Up to three padlocks, with 5 to 8 mm shackles, must hold an isolator's handle in OFF through this plate. It sits outdoors on the lid's front; 50,000 a year. Datum: lid front on the handle axis, angles anticlockwise from the right, in mm. The lid has a 21.4 hole, and four of 3.3 on a 36 square. A flat gasket 28 across and 2 thick surrounds the large hole; press it to 1.5. A 14 mm journal turns through the plate with a 2 mm O-ring, squeezed 20%; its flange starts 3.7 behind the datum. The handle's underside is at height 6.5. Its lug, at radius 15 to 20 and 50° wide, reaches down to 3.6 and must stop at 225° and 315° against 6 N·m. In OFF, 10 mm windows in its dish (radius 27.8) stand at 30°, 150° and 270°, up to height 16.5. Its rim overhangs at 19.3.

The plate gives the handle its stops and the padlocks something fixed to pass through. It is injection moulded in polycarbonate.

A collar of 31.4 mm radius surrounds the handle's dish and ends at 19 mm, 0.3 mm under the handle's rim. Its three windows, about 10 mm wide, meet the dish's windows only in OFF, so the shackle itself blocks the handle. The windows run down through the flange, which lets a core from the back form them without slides.

The lug runs in a track 140° long; less its own 50°, that leaves 90°. At 6 N·m it presses 6 / 0.0175 = 343 N on 5 × 2.4 mm, or 29 MPa, about half of what polycarbonate yields at.

A bush through the lid holds the O-ring in a seat of 17.2 mm, 1.6 mm deep round the journal. A land 1.5 mm above the lid sets the flat gasket. The four screws sit in sunk holes under the handle, out of reach while it is fitted.

The part in build123d (millimetres):

```python
"""Lock plate."""

from build123d import *

DRAFT, SHUT_OFF, PLAY, THIN = 0.5, 3, 0.2, 2  # of the mouldings: draft, lean of windows, running play, inner wall
CUT, SIDES = Mode.SUBTRACT, (1, -1)
WALL = 3
PLATE_W, PLATE_H, PLATE_R, PLATE_EDGE, COLLAR_R, COLLAR_H, COLLAR_DRAFT, SKIN = 66, 6, 2, 0.6, 31.4, 19, 2, 2.4
NOTCH_X, NOTCH_W, NOTCH_H = 13.5, 3.3, 2.5
LOCK_W, LOCK_TOP, LOCK_ANGLE, THROW = 10, 16.5, 30, 90
HANDLE_GAP = 0.5
SINK_D = 6
LUG_RS, LUG_ANGLE, LUG_HALF = (15, 20), 225, 25
PLATE_SCREWS = 36
PLATE_SINK = 2.8
BUSH_D = 21
SEAL_RS = (12, 14)
MAT_SET = 1.5
JOURNAL_D = 14
GLAND_D = 17.2
GLAND_H = 2.8
BUSH_L = 3.5
PLATE_RIB_R = 26
RIB = 1.5
CLEAR_D = 3.3
PLATE_HOLES = GridLocations(PLATE_SCREWS, PLATE_SCREWS, 2, 2).locations


def level(z):
    return Plane.XY.offset(z)


def drafted(amount, angle=DRAFT, mode=Mode.ADD, axis=Axis.Z):
    """Extrudes the last sketch with draft: it narrows away from the sketch."""
    prisms = extrude(amount=amount, dir=axis.direction, mode=Mode.PRIVATE).solids()
    root = Plane(prisms[0].faces().sort_by(axis, reverse=amount < 0)[0])
    add([prism.draft(prism.faces().filter_by(axis, reverse=True), root, -angle) for prism in prisms], mode=mode)


def sector(radii, start, end):
    with BuildSketch() as s:
        with BuildLine():
            inner, outer = [CenterArc((0, 0), r, start, end - start) for r in radii]
            Line(inner @ 0, outer @ 0)
            Line(inner @ 1, outer @ 1)
        make_face()
    return s.sketch


def lock_windows(radii, top, angle):
    """Three arches for padlock shackles, open to the back."""
    with BuildPart() as arch:
        with BuildSketch(Plane.YZ) as s:
            Trapezoid(LOCK_W + 1, top, 90 - SHUT_OFF, align=(Align.CENTER, Align.MIN))
            fillet(s.vertices().group_by(Axis.Y)[-1], LOCK_W / 2 - 0.5)
        extrude(amount=PLATE_W)
        with BuildSketch():
            add(sector(radii, -45, 45))
        drafted(top + 1, SHUT_OFF, Mode.INTERSECT)
    with BuildPart() as p, PolarLocations(0, 3, angle):
        add(arch.part)
    return p.part


def plate_openings():
    """The collar's windows, and two notches for a label holder."""
    with BuildPart() as p:
        add(lock_windows((COLLAR_R - SKIN - 1, COLLAR_R + 0.6), LOCK_TOP, LOCK_ANGLE))
        with BuildSketch(), Locations([(side * NOTCH_X, PLATE_W / 2 - 1) for side in SIDES]):
            Rectangle(NOTCH_W, 2 * THIN)
        drafted(NOTCH_H, 3)
    return p.part


under, start, end = PLATE_H - SKIN, LUG_ANGLE - LUG_HALF, LUG_ANGLE + THROW + LUG_HALF
with BuildPart() as p:
    with BuildSketch():
        RectangleRounded(PLATE_W, PLATE_W, PLATE_R)
    drafted(PLATE_H, 1)
    fillet(p.edges().group_by(Axis.Z)[-1], PLATE_EDGE)
    with BuildSketch():
        RectangleRounded(PLATE_W - 2 * THIN, PLATE_W - 2 * THIN, 1)
    drafted(under, 1, CUT)
    with BuildSketch(Plane.XZ):
        with Locations((COLLAR_R, PLATE_H)):
            Trapezoid(SKIN, COLLAR_H - PLATE_H, 90 - COLLAR_DRAFT, align=(Align.MAX, Align.MIN))
        bore, gland = (JOURNAL_D + PLAY) / 2, GLAND_H - BUSH_L  # bush with the O-ring's seat
        Polygon((GLAND_D / 2 + 0.4, -BUSH_L), (BUSH_D / 2 - 0.1, -BUSH_L), (BUSH_D / 2, under), (0, under), (0, gland), (GLAND_D / 2, gland),
                (GLAND_D / 2, 0.6 - BUSH_L), align=None)
    revolve(axis=Axis.Z)
    with BuildSketch(level(gland)):
        Circle(bore)
    drafted(COLLAR_H, -DRAFT, CUT)
    with BuildSketch(level(MAT_SET)):  # land that squeezes the gasket, its ribs and the floor of the lug's track
        Circle(SEAL_RS[1])
        with PolarLocations(0, 4, 0, 180):
            Rectangle(2 * PLATE_RIB_R, WALL)
        add(sector((SEAL_RS[0], LUG_RS[1] + WALL), start - 8, end + 8))
        Circle(SEAL_RS[0], mode=CUT)
    extrude(amount=under - MAT_SET)
    with BuildSketch(level(under)), Locations(PLATE_HOLES):  # bosses that stand on the lid
        Circle(SINK_D / 2 + RIB)
    drafted(-under)
    with Locations(level(PLATE_H)), Locations(PLATE_HOLES):
        CounterBoreHole(CLEAR_D / 2, SINK_D / 2, PLATE_SINK)
    with BuildSketch(level(PLATE_H)):  # its ends stop the handle's lug
        add(sector((LUG_RS[0] - 0.5, LUG_RS[1] + 0.5), start, end))
    extrude(amount=-SKIN - HANDLE_GAP, mode=CUT)
    add(plate_openings(), mode=CUT)

result = p.part
```
